Under and before a shredder's rotor, chips leave only once they pass a 45 mm round hole. Design one of the two equal pieces, side by side, that hold larger chips back. The knives sweep a radius of 150 about the rotor's axis; the door's ribs, 12 thick and 224 apart, are hollowed to 161, and three bays belong to each piece. Two straight stops, 130° apart about the axis, hold it without fasteners: at the lower one a bar begins 180 from the axis, and hooks lie under the piece at 192. A wedged lump drags with up to 53 kN at a stall. One person lifts the piece out for cleaning, so it must weigh under 15 kg; 80 a year.

Between knives and ribs there are 11 mm. I give 6 to the plate and 5 to the gap. S355 stands up to wedged lumps, and the ribs support it every 224.

The piece is 672 wide, three bays, and covers 130° of arc. Both long edges are folded outward to a radius of 190. These lips catch the stops, pass the drag into the bar and drop into the hooks with 2 to spare.

The 63 holes are 38 in diameter, 60 apart in rows 52 apart, so at least 22 of metal stays between them. Those at the edges are cut short to keep to fields 200 wide, which leaves 24 solid over each rib. The mass comes to about 10 kg.

The holes are cut by laser in the flat. Then the middle is rolled, and the lips are folded last, with a flat of 7 beside each: folded first, they would meet the rolls and keep them from bending the plate so near the lips.

The model, in CadQuery:

```python
"""Screen, about the rotor's axis, with its middle straight down; in the door it is turned 61° toward the front."""

import math
import cadquery as cq


def sin(angle):
    return math.sin(math.radians(angle))


def cos(angle):
    return math.cos(math.radians(angle))


def tan(angle):
    return math.tan(math.radians(angle))


def polar(centre, radius, angle):
    """(y, z) at an angle from straight down, toward the rear."""
    return centre[0] + radius * sin(angle), centre[1] - radius * cos(angle)


BEND = 1.5  # inner bend radius, in thicknesses
SCREEN_R = 155
SCREEN_T = 6
SCREEN_LIP = 190
SCREEN_ARC = 130
SCREEN_HOLE, HOLE_PITCH, ROW_PITCH, ROWS = 38, 60, 52, 6
FIELD, FIELD_OPEN = 224, (200, 274)  # a field of holes lies between two ribs


def screen_holes():
    """Each hole's place about the rotor's axis, and its shape in the flat. Rows of three and four take turns, and holes end at the edges of their field."""
    found = []
    for field in (-1, 0, 1):
        for k in range(ROWS):
            row, count = ROW_PITCH * (k - (ROWS - 1) / 2), 3 + (k + field) % 2
            for dx in (HOLE_PITCH * (n - (count - 1) / 2) for n in range(count)):
                flat = (
                    cq.Sketch()
                    .circle(SCREEN_HOLE / 2)
                    .push([(-dx, -row)])
                    .rect(*FIELD_OPEN, mode="i")
                    .reset()
                )
                angle = math.degrees(row / (SCREEN_R + SCREEN_T / 2))
                place = cq.Location((field * FIELD + dx, 0, 0), (1, 0, 0), angle)
                found.append((place, flat.faces().val()))
    return found


def fanned(face):
    """A hole of the flat, fanned out as the screen is rolled."""
    spread = math.tan(SCREEN_HOLE / (2 * SCREEN_R + SCREEN_T)) / (SCREEN_HOLE / 2)
    fans = [
        cq.Matrix([[1, 0, 0, 0], [0, r * spread, 0, 0], [0, 0, 1, -r], [0, 0, 0, 1]])
        for r in (SCREEN_R - 6, SCREEN_R + SCREEN_T + 2)
    ]
    return cq.Solid.makeLoft([face.outerWire().transformGeometry(fan) for fan in fans], True)


def screen_plate():  # a short flat lies between the rolled part and each lip
    half, flat = SCREEN_ARC / 2, 7.5
    roll = half - flat  # where the rolled part ends
    inner, outer = BEND * SCREEN_T, (BEND + 1) * SCREEN_T
    run = SCREEN_R * tan(flat) - outer * tan((90 - flat) / 2)  # length of the short flat
    bend = polar(polar((0, 0), SCREEN_R + outer, roll), run, roll + 90)
    start, end = roll + 180, half + 90  # the bend's angles
    middle = (start + end) / 2
    lip = polar((0, 0), SCREEN_LIP, half)

    # one side's outline, along the face to the lip and back along the outside
    p = [
        polar((0, 0), SCREEN_R, roll),
        polar(bend, outer, start),
        polar(bend, outer, middle),
        polar(bend, outer, end),
        lip,
        polar(lip, SCREEN_T, half - 90),
        polar(bend, inner, end),
        polar(bend, inner, middle),
        polar(bend, inner, start),
        polar((0, 0), SCREEN_R + SCREEN_T, roll),
    ]
    q = [(-y, z) for y, z in p]
    return (
        cq.Workplane("YZ")
        .workplane(offset=-1.5 * FIELD)
        .moveTo(*q[0])
        .threePointArc((0, -SCREEN_R), p[0])
        .lineTo(*p[1])
        .threePointArc(p[2], p[3])
        .lineTo(*p[4])
        .lineTo(*p[5])
        .lineTo(*p[6])
        .threePointArc(p[7], p[8])
        .lineTo(*p[9])
        .threePointArc((0, -SCREEN_R - SCREEN_T), q[9])
        .lineTo(*q[8])
        .threePointArc(q[7], q[6])
        .lineTo(*q[5])
        .lineTo(*q[4])
        .lineTo(*q[3])
        .threePointArc(q[2], q[1])
        .close()
        .extrude(3 * FIELD)
    )


holes = cq.Compound.makeCompound([fanned(face).moved(place) for place, face in screen_holes()])

result = screen_plate().cut(cq.Workplane(obj=holes))
```
